A 1.5 m tall robot carries its body and monitor on one mast. This deck joins the mast to four pillars. Origin: the robot's axis; x sideways, y to the rear.

- Pillar studs, M8: (±125, −58), (±125, 120), with nuts on top.
- Mast foot, 104 square, held by M6 screws from above at (±40, −58) and (±40, 22). There is no access for nuts below.
- Worst load: 95 N m tilting the mast forward.
- Computer, 150 × 100 and 0.8 kg, centred at (0, −136); M3 screws at (±81, −136).
- Circuit board on clinched standoffs, 4.2 mm holes: (±55, 53), (±55, 123).
- Leads rise on both sides within x 88 to 122, y −38 to 38.
- Nothing behind y = 139, where the battery strap lifts out.

Quantity: 1,000 a year.

The mast's tilt decides this plate. Between screws 80 mm apart, 95 N m becomes a pair of 1.2 kN forces. Taken as a beam over the 178 mm between pillar rows, the deck sees about 52 N m at the rear screws. There 198 mm of width is left beside slots and holes, so 6 mm plate carries 44 MPa. At 3 mm it would be 176 MPa, with eight times the bend.

Six millimetres also gives the M6 screws a full thread, so no nuts are needed underneath.

It is S235, cut by laser, drilled and tapped in a jig, and powder coated with the threads masked. The outline is 290 × 328. Two 40 × 80 slots pass the leads.

The front end carries only the computer, so three windows take out 0.8 kg. Between them stay bars 31 mm wide, which hold the computer's screws.

CAD program (FreeCAD, mm):

```python
"""Top deck."""

import FreeCAD as App
import Part
from FreeCAD import Vector

SIDES = (1, -1)
CLEAR = {3: 3.4, 4: 4.5, 5: 5.5, 6: 6.6, 8: 9}  # clearance holes by screw


def pairs(*points):
    """Each point and its twin across x = 0."""
    return [(side * x, *rest) for x, *rest in points for side in SIDES]


def square(x, y, across, along):
    return [(x + side * across / 2, y + end * along / 2) for end in (-1, 1) for side in SIDES]


PILLARS = pairs((125, -58), (125, 120))
DECK_W, DECK_REAR = 290, 138
TOP_DECK_T = 6
TOP_DECK_FRONT = -190
TOP_DECK_WINDOWS = (((130, 80, 12), [(0, -134)]), ((36, 92, 12), pairs((114, -128))))  # size and places
DECK_SLOTS = pairs((105, 0))
DECK_SLOT = (40, 80, 12)
BASE_PC, BASE_PC_AT = (150, 100, 45), (0, -136)
EAR_OUT = 6
BOARD_INSET = 5
SENSOR_BOARD, SENSOR_BOARD_AT = (120, 80), (0, 88)
MAST_Y = -18
FOOT_BOLTS = square(0, MAST_Y, 80, 80)
BOARD_STANDOFF_D = 4.2


def ears(size, x=0, y=0):
    """The two fixing holes of a bought box."""
    return [(x + side * (size[0] / 2 + EAR_OUT), y) for side in SIDES]


def rounded_box(size, at, z, height):
    """A box centred on a point in plan: size is (width, length, corner radius)."""
    width, length, radius = size
    x, y = at
    box = Part.makeBox(width, length, height, Vector(x - width / 2, y - length / 2, z))
    upright = [e for e in box.Edges if e.BoundBox.ZLength > height / 2]
    return box.makeFillet(radius, upright)


def windows(size, places):
    """Cutters for rounded openings through the deck."""
    return [rounded_box(size, at, -1, TOP_DECK_T + 2) for at in places]


def hole_pattern(*groups):
    """Cutters for round holes through the deck: (diameter, places), ... A hole at a screw's own diameter is tapped."""
    return [
        Part.makeCylinder(d / 2, TOP_DECK_T + 2, Vector(x, y, -1))
        for d, places in groups
        for x, y in places
    ]


def board_holes(size, at=(0, 0)):
    return square(*at, size[0] - 2 * BOARD_INSET, size[1] - 2 * BOARD_INSET)


def deck_outline(front):
    deck = rounded_box((DECK_W, DECK_REAR - front, 18), (0, (front + DECK_REAR) / 2), 0, TOP_DECK_T)
    return deck.cut(windows(DECK_SLOT, DECK_SLOTS) + hole_pattern((CLEAR[8], PILLARS)))


cutters = []
for size, places in TOP_DECK_WINDOWS:
    cutters += windows(size, places)
cutters += hole_pattern(
    (3, ears(BASE_PC, *BASE_PC_AT)),
    (BOARD_STANDOFF_D, board_holes(SENSOR_BOARD, SENSOR_BOARD_AT)),
    (6, FOOT_BOLTS),
)
deck = deck_outline(TOP_DECK_FRONT).cut(cutters)

result = deck
Part.show(result)
```
